The frame of a right prosthetic hand (ten a year) joins a forearm adapter at z 0, with M3 at x/y ±28.7/−10.5 and ±28.7/12 and 3 mm dowels at ±28.7/0, to a 92 mm wide knuckle block at z 125, with M3 at 0/6 and ±23.8/6 and 2.8 mm pegs at ±43/−7; x points to the index finger, y to the back. In x/z it also takes a palm cover (y −14.5, M2.5 through to nuts, in the frame at ±28.5/10 and in the back cover at ±28.5/30, −40/68.5, 41/84.5, ±41/114.5, locating holes 2.9 mm at ±28.7/20), a back cover (M2.5, ±28.7/20, ±30/100), a drive from behind (M2.5, −8/50, 5/50, 9.5/33; 13 mm nose at −3.5/38; 22 mm motor at x/y −13.5/−2), its cord keeper from in front (2 mm peg, −0.4/46.8) and a board (y 23, M2, −18.5/46.5, 18/42, 18/17.5). A pulley carriage, 74.5 mm wide over its pulleys and 14 mm deep, slides in front, held toward the wrist by the drive's cord at y −7 with up to 250 N; a fingertip at z 247 takes a 20 N knock.

So many faces, bosses and pockets at ten a year suit powder-printed PA12, which needs no tool. Only the cover's holes are drilled and the dowel holes reamed.

The shell is a tray. Its floor lies from y 2 to 4.5, behind the carriage, and its rim rises to y −14.5. To save weight the rim is hollow from behind with 1.5 mm walls, and the floor is thinned to 1.6 mm between its ribs.

The knock gives 20 N x 122 mm = 2440 N mm at the knuckle joint. A 4 mm collar there has the hand's full depth, to y 16.5, so the three screws at y 6 work 10.5 mm from the edge and take about 77 N each. Three ribs, 1.8 mm thick, tie the collar to a cross rib at the drive. The M3 inserts there sit in 7.4 mm bosses with 1.7 mm of wall. Two 2.5 mm pegs on the rim locate the palm cover. Its three screw holes at x ±41 would break 0.5 mm into the tray, whose wall is at x ±40, so each has a 5 mm boss up that wall. This puts 1 mm of wall round the hole and still leaves 1.2 mm to the pulleys.

The cord's 250 N runs near the middle of the rims' depth, and their 120 mm² take about 2 N/mm². It also tips the drive, as it pulls 20 mm in front of the seats at y 13: 250 N x 20 mm = 5000 N mm, so the two upper inserts, 17 mm above the third, hold 294 N between them. The third is not midway below them but at x 9.5, so the one at x 5 takes up to 294 N x 17.5 / 13 = 396 N. That is 9 N/mm² round a 3.5 x 4 mm insert, about a third of what PA12 bears in shear.

The part in build123d (millimetres):

```python
"""Palm shell."""

import math
from build123d import *

PALM_LENGTH = 125
PALM_HALF = 46
WRIST_HALF = 32.5
LITTLE_FLARE = (41, 28, 22)  # where the wrist starts to widen, hollow radius, round radius
INDEX_FLARE = (38, 28, 7)
CAVITY_STEPS = [(25, 0), (25, 45.5), (30, 50.5), (30, 65.5)]  # half width, z
CAVITY_HALF, CAVITY_FULL_Z = 40, 86
RIM_HOLE = 3
RIM_BOSS_D = 5  # round the holes that would break into the tray; clears the carriage's pulleys
RIM_HOLES = [(-28.5, 10), (28.5, 10), (-28.5, 30), (28.5, 30), (-40, 68.5), (41, 84.5), (-41, 114.5), (41, 114.5)]
RIB_THICK = 1.8  # under the tab of the motor plate
RIM_Y, FLOOR_Y, SEAM_Y = -14.5, 2, 4.5  # rim, front and back of the floor; the flat palm cover clears the pulley carriage's screws
BOSS_Y, BOSS_D = 8.5, 7.4  # screw bosses behind the floor
WRIST_CROWN = 28.5
KNUCKLE_CROWN = 16.5
CROWN_FULLNESS = 2.6
COVER_WALL = 1.4
COVER_SCREWS = [(-28.7, SEAM_Y, 20), (28.7, SEAM_Y, 20), (-30, BOSS_Y, 100), (30, BOSS_Y, 100)]
PALM_COVER = 2
COVER_PEG_Z = 20
COVER_PEG_D = 2.5
NUT_FLATS = 5.2
NUT_TRAP = 2.3
NUT_BOSS_D = 8.4
RIM_WALL, RIM_POCKETS = 1.5, [(35, 46), (54, 96), (103, 110)]  # the rim is hollow from behind between these heights; the back cover's lips stand on its upper web
SHOULDER_Z, COLLAR_Z = 15.5, 121  # at the wrist and at the knuckles the shell has the hand's full depth
BACK_RIB, BACK_RIB_Y, CROSS_RIB_HALF = 1.8, 13, 31  # ribs behind the floor
FLOOR_RECESS = 0.9  # from behind, between those ribs
WRIST_X, WRIST_ROWS, WRIST_DOWEL_Y, WRIST_DOWEL_D = 28.7, (-10.5, 12), 0, 3  # four M3 inserts and two ISO 2338 dowel holes for the forearm adapter
WRIST_INSERTS = [(side * WRIST_X, y) for side in (-1, 1) for y in WRIST_ROWS]
INSERT_LENGTH = {2: 4, 2.5: 4, 3: 6}
PRINT_GAP = 0.3
LEAD_IN = 0.3
WIDE_CLEARANCE = {2: 2.5, 2.5: 2.9, 3: 3.4}  # over inserts in a printed piece
KNUCKLE_SCREWS_X = (-23.8, 0, 23.8)
KNUCKLE_SCREW_Y = 6
KNUCKLE_BOSS = 9
PEG_D, PEG_LENGTH, PEG_X, PEG_Y = 2.8, 3, 43, -7
CORD = 1
END_PLAY = 0.2
MOTOR_X, MOTOR_Y, MOTOR_D, MOTOR_FACE_Z = -13.5, -2, 22, 26
MOTOR_SHAFT_D = 3
MOTOR_SHAFT = 7
MOTOR_PLATE = 3
TAB_END_X = 4.5
BLOCK_LOW_Z = MOTOR_FACE_Z + MOTOR_PLATE
MF106_FLANGE_D, MF106_FLANGE = 11.2, 0.5  # flange of the bearing under the drive's worm; the floor is cut away for it
WORM_SEAT_Z = BLOCK_LOW_Z + MF106_FLANGE
MODULE = 0.4
WHEEL_TEETH = 34
WORM_PITCH_D = 6.4
SPOOL_X = MOTOR_X + (WORM_PITCH_D + MODULE * WHEEL_TEETH) / 2
SPOOL_Z = 38
SPOOL_BARREL_D = 5.2
SPOOL_CORD_R = (SPOOL_BARREL_D + CORD) / 2
KEEPER_ARM = 2
KEEPER_PEG_Z = 8.8
BLOCK_NOSE_D = 13
BLOCK_EAR = 4
CROSS_RIB_Z = 50
BLOCK_SCREWS = [(-8, CROSS_RIB_Z), (5, CROSS_RIB_Z), (9.5, 33)]
BOARD_Y = 23
BOARD_HOLES = [(-18.5, 46.5), (18, 42), (18, 17.5)]
BOARD_POST_D = 6
SIDES = (-1, 1)
CUT = Mode.SUBTRACT
ON_BASE = (Align.CENTER, Align.CENTER, Align.MIN)
UP = (0, 0, 1)
DOWN = (0, 0, -1)
FRONT = (0, -1, 0)
BACK = (0, 1, 0)


def slab(xs, ys, zs, mode=Mode.ADD):
    """A box between two values on each axis."""
    with Locations((min(xs), min(ys), min(zs))):
        Box(abs(xs[1] - xs[0]), abs(ys[1] - ys[0]), abs(zs[1] - zs[0]), align=Align.MIN, mode=mode)


def rod(start, way, d, length, mode=Mode.ADD):
    with Locations(Plane(start, z_dir=way)):
        Cylinder(d / 2, length, align=ON_BASE, mode=mode)


def hole(start, way, d, depth, lead_in=0.0, point=False):
    """A hole from a face, with a chamfered mouth and the drill's point if asked for."""
    rod(start, way, d, depth, CUT)
    if lead_in:
        with Locations(Plane(start, z_dir=way)):
            Cone(d / 2 + lead_in, d / 2, lead_in, align=ON_BASE, mode=CUT)
    if point:
        with Locations(Plane(Vector(start) + Vector(way) * depth, z_dir=way)):
            Cone(d / 2, 0, 0.3 * d, align=ON_BASE, mode=CUT)


def insert_hole(start, way, thread):
    hole(start, way, thread + 1, INSERT_LENGTH[thread] + 1)


def both(width):
    return (-width / 2, width / 2)


def across(y):
    """The plane at y with x to the right and z up; it extrudes toward the palm."""
    return Plane.XZ.offset(-y)


def flare_angle(flare):
    return math.acos(1 - (PALM_HALF - WRIST_HALF) / (flare[1] + flare[2]))


def flare_end(flare):
    return flare[0] + (flare[1] + flare[2]) * math.sin(flare_angle(flare))


def half_width(z, flare):
    """The hand's edge at height z: wrist, a hollow arc, a round arc, palm."""
    start, hollow, crest = flare
    if z <= start + hollow * math.sin(flare_angle(flare)):
        return WRIST_HALF + hollow - math.sqrt(hollow**2 - max(z - start, 0) ** 2)
    return PALM_HALF - crest + math.sqrt(crest**2 - max(flare_end(flare) - z, 0) ** 2)


def back_section(z, left, right, low, high):
    """A full, rounded arch from left to right that stands on y = low."""
    middle = ((left + right) / 2, high)
    with BuildSketch(Plane.XY.offset(z)) as section:
        with BuildLine():
            Bezier((right, low), (right, high), middle, weights=(1, CROWN_FULLNESS, 1))
            Bezier(middle, (left, high), (left, low), weights=(1, CROWN_FULLNESS, 1))
            Line((left, low), (right, low))
        make_face()
    return section.sketch


def nut_trap(x, z):
    with BuildSketch(across(SEAM_Y + NUT_TRAP)) as hexagon:
        with Locations((x, z)):
            RegularPolygon(NUT_FLATS / 2, 6, major_radius=False)
    extrude(hexagon.sketch, NUT_TRAP, mode=CUT)
    hole((x, SEAM_Y, z), BACK, WIDE_CLEARANCE[3], WRIST_CROWN)


def palm_outline(plane, length):
    """Wrist, both flares and palm, as seen from the palm side."""
    with BuildSketch(plane) as outline:
        with BuildLine():
            for side, flare in ((-1, LITTLE_FLARE), (1, INDEX_FLARE)):
                turn_z = flare[0] + flare[1] * math.sin(flare_angle(flare))
                turn = (side * half_width(turn_z, flare), turn_z)
                Polyline((0, 0), (side * WRIST_HALF, 0), (side * WRIST_HALF, flare[0]))
                RadiusArc((side * WRIST_HALF, flare[0]), turn, side * flare[1])
                RadiusArc(turn, (side * PALM_HALF, flare_end(flare)), -side * flare[2])
                Polyline((side * PALM_HALF, flare_end(flare)), (side * PALM_HALF, length), (0, length))
        make_face()
    return outline.sketch


def rim_pockets(outline, cavity):
    """What is left of the rim inside its walls and the bosses round its holes."""
    with BuildSketch() as walled:
        add(cavity)
        offset(amount=RIM_WALL)
    with BuildSketch() as bands:
        for low, high in RIM_POCKETS:
            with Locations((0, (low + high) / 2)):
                Rectangle(2 * PALM_HALF, high - low)
    with BuildSketch(across(SEAM_Y)) as pockets:
        add(outline)
        offset(amount=-RIM_WALL)
        add(walled.sketch, mode=CUT)
        add(bands.sketch, mode=Mode.INTERSECT)
        with Locations(*RIM_HOLES):
            Circle(NUT_BOSS_D / 2, mode=CUT)
    return pockets.sketch


inside = CAVITY_STEPS[0][0]
with BuildPart() as shoulders:
    extrude(back_section(0, -WRIST_HALF, WRIST_HALF, SEAM_Y, WRIST_CROWN), SHOULDER_Z, dir=UP)
    slab(both(2 * inside), (SEAM_Y, WRIST_CROWN), (0, SHOULDER_Z), CUT)
with BuildPart() as shell:
    extrude(palm_outline(across(SEAM_Y), PALM_LENGTH), SEAM_Y - RIM_Y, dir=FRONT)
    with BuildSketch(across(FLOOR_Y)) as cavity:
        with BuildLine():
            Polyline((0, 0), *CAVITY_STEPS)
            TangentArc((CAVITY_HALF, CAVITY_FULL_Z), CAVITY_STEPS[-1], tangent=(0, -1))
            Polyline((CAVITY_HALF, CAVITY_FULL_Z), (CAVITY_HALF, PALM_LENGTH), (0, PALM_LENGTH))
            mirror(about=Plane.YZ)
        make_face()
    extrude(amount=FLOOR_Y - RIM_Y, mode=CUT)
    extrude(rim_pockets(palm_outline(Plane.XY, PALM_LENGTH), cavity.sketch_local), SEAM_Y - RIM_Y - RIM_WALL, dir=FRONT, mode=CUT)
    for side in SIDES:
        rod((side * WRIST_X, RIM_Y, COVER_PEG_Z), FRONT, COVER_PEG_D, PALM_COVER - END_PLAY)
    chamfer(shell.edges().group_by(Axis.Y)[0], LEAD_IN)

    # a rib lies under the motor plate's tab; the drive goes in from behind
    motor_side = MOTOR_X + MOTOR_D / 2 + PRINT_GAP
    slab((motor_side, TAB_END_X + PRINT_GAP), (MOTOR_Y, FLOOR_Y), (MOTOR_FACE_Z - RIB_THICK, MOTOR_FACE_Z - END_PLAY))
    slab((-inside, motor_side), (FLOOR_Y, SEAM_Y), (0, MOTOR_FACE_Z), CUT)
    slab((-inside, TAB_END_X + PRINT_GAP), (FLOOR_Y, SEAM_Y), (MOTOR_FACE_Z - END_PLAY, BLOCK_LOW_Z + PRINT_GAP), CUT)
    for width, top in ((MF106_FLANGE_D, WORM_SEAT_Z), (MOTOR_SHAFT_D, MOTOR_FACE_Z + MOTOR_SHAFT)):
        slab([MOTOR_X + x for x in both(width + 2 * PRINT_GAP)], (FLOOR_Y, SEAM_Y), (MOTOR_FACE_Z, top + PRINT_GAP), CUT)
    hole((SPOOL_X, SEAM_Y, SPOOL_Z), FRONT, BLOCK_NOSE_D + 2 * END_PLAY, SEAM_Y - FLOOR_Y, LEAD_IN)
    hole((SPOOL_X + SPOOL_CORD_R, FLOOR_Y, SPOOL_Z + KEEPER_PEG_Z), BACK, KEEPER_ARM + 2 * END_PLAY, SEAM_Y - FLOOR_Y)  # for the cord keeper

    # behind the floor: shoulders for the wrist's screws, a collar under the knuckle block, and ribs from it to the drive
    add(shoulders.part)
    extrude(back_section(COLLAR_Z, -PALM_HALF, PALM_HALF, SEAM_Y, KNUCKLE_CROWN), PALM_LENGTH - COLLAR_Z, dir=UP)
    slab(both(2 * CROSS_RIB_HALF), (SEAM_Y, BACK_RIB_Y), [CROSS_RIB_Z + z for z in both(BACK_RIB)])
    for x in KNUCKLE_SCREWS_X:
        slab((x - BACK_RIB / 2, x + BACK_RIB / 2), (SEAM_Y, BACK_RIB_Y), (CROSS_RIB_Z, COLLAR_Z))
        rod((x, KNUCKLE_SCREW_Y, PALM_LENGTH), DOWN, BOSS_D, KNUCKLE_BOSS)
        insert_hole((x, KNUCKLE_SCREW_Y, PALM_LENGTH), DOWN, 3)
    for left, right in zip(KNUCKLE_SCREWS_X, KNUCKLE_SCREWS_X[1:]):
        slab((left + BACK_RIB / 2, right - BACK_RIB / 2), (SEAM_Y - FLOOR_RECESS, SEAM_Y), (CROSS_RIB_Z + BLOCK_EAR, PALM_LENGTH - KNUCKLE_BOSS), CUT)

    # bosses, posts and lips
    for x, y, z in COVER_SCREWS + [(x, BACK_RIB_Y, z) for x, z in BLOCK_SCREWS]:
        if y > SEAM_Y:
            rod((x, SEAM_Y, z), BACK, BOSS_D, y - SEAM_Y)
        insert_hole((x, y, z), FRONT, 2.5)
    for x, z in BOARD_HOLES:
        rod((x, SEAM_Y, z), BACK, BOARD_POST_D, BOARD_Y - SEAM_Y)
        insert_hole((x, BOARD_Y, z), FRONT, 2)
    for side in (-1, 1):
        lip = PALM_HALF - COVER_WALL - PRINT_GAP
        slab((side * lip, side * (lip - 1.5)), (SEAM_Y, SEAM_Y + 1.5), (RIM_POCKETS[1][1], RIM_POCKETS[2][0]))
        hole((side * PEG_X, PEG_Y, PALM_LENGTH), DOWN, PEG_D + 2 * END_PLAY, PEG_LENGTH + 1, LEAD_IN)
        hole((side * WRIST_X, WRIST_DOWEL_Y, 0), UP, WRIST_DOWEL_D, 2 * WRIST_DOWEL_D, LEAD_IN, point=True)
    for x, y in WRIST_INSERTS:
        insert_hole((x, y, 0), UP, 3)
    for x, z in RIM_HOLES:
        if abs(x) > CAVITY_HALF:  # a boss up the tray's wall closes these holes
            rod((x, SEAM_Y, z), FRONT, RIM_BOSS_D, SEAM_Y - RIM_Y)
        hole((x, RIM_Y, z), BACK, RIM_HOLE, SEAM_Y - RIM_Y)
        if z < SHOULDER_Z:  # these nuts slide in from inside
            nut_trap(x, z)
            slab((x, math.copysign(inside, x)), (SEAM_Y, SEAM_Y + NUT_TRAP), (z - NUT_FLATS / 2, z + NUT_FLATS / 2), CUT)

result = shell.part
```
